- A marker for one side wall of a driverless field robot, so that people at the field's edge can tell that side from the other.
- Datum: the marker's centre on the wall's outer face.
- Fixing points: two M8 screws, 30 above and 30 below centre, with washers that hold the marker 3.2 off the wall.
- Radio aerials hang in front of the wall here, from 8.5 off its face.
- A switch housing's nearest corner is 78 from the centre, up and to one side.
- On the other side a radio adapter's case, 1.5 to 16.5 off the wall, comes within 76 of the centre.
- The wall is dark blue-green. A magenta band, 1 thick, crosses it from 57.5 to 90.5 above centre.
- No load beyond its own weight and brushing leaves. Rain, mud and sun.
- 30 a year.

Only outline and colour do the work here, so a flat plate is enough: 3 mm S235, laser-cut and coated white against the dark wall. At 3 mm it ends 6.2 mm off the wall, 2.3 mm behind the nearest aerial. Its top 8.5 mm lies over the magenta band and clears it by 2.2 mm; white stands out there too.

The disc is 132 mm across, which leaves about 12 mm to the switch's corner and 10 mm to the radio adapter's case. Four large notches, 14 mm deep, and four small ones, 10 mm deep, alternate round the rim. With the four-pointed window in the middle they give an outline that a plain round cover does not have. The laser cuts them in the same pass.

The two 9 mm holes keep 12 mm of plate to the window and more than that to the notches, so the screw heads bear on full metal.

CAD program (build123d, mm):

```python
"""Notched disc. Its back lies at z = 0, which is 3.2 off the wall's outer face; y points up."""

from build123d import *

CLEAR = {3: 3.4, 4: 4.5, 5: 5.5, 6: 6.6, 8: 9, 12: 12.5}
SHEET = 3
DISC_D = 132
DISC_BOLTS = [(0, -30), (0, 30)]


def round_holes(points, d):
    """Cuts round holes from the sketch in hand."""
    with Locations(*points):
        Circle(d / 2, mode=Mode.SUBTRACT)


with BuildPart() as disc:
    with BuildSketch():
        Circle(DISC_D / 2)
        with PolarLocations(DISC_D / 2, 4):
            Polygon((3, 12), (-12, 4), (-14, 0), (-12, -4), (3, -12), align=None, mode=Mode.SUBTRACT)
        with PolarLocations(DISC_D / 2, 4, 45):
            Polygon((3, 5), (-10, 1), (-10, -1), (3, -5), align=None, mode=Mode.SUBTRACT)
        with BuildSketch(mode=Mode.SUBTRACT):  # four-pointed window
            Rectangle(36, 36)
            with PolarLocations(52, 4):
                Circle(38.5, mode=Mode.SUBTRACT)
        round_holes(DISC_BOLTS, CLEAR[8])
    extrude(amount=SHEET)

result = disc.part
```
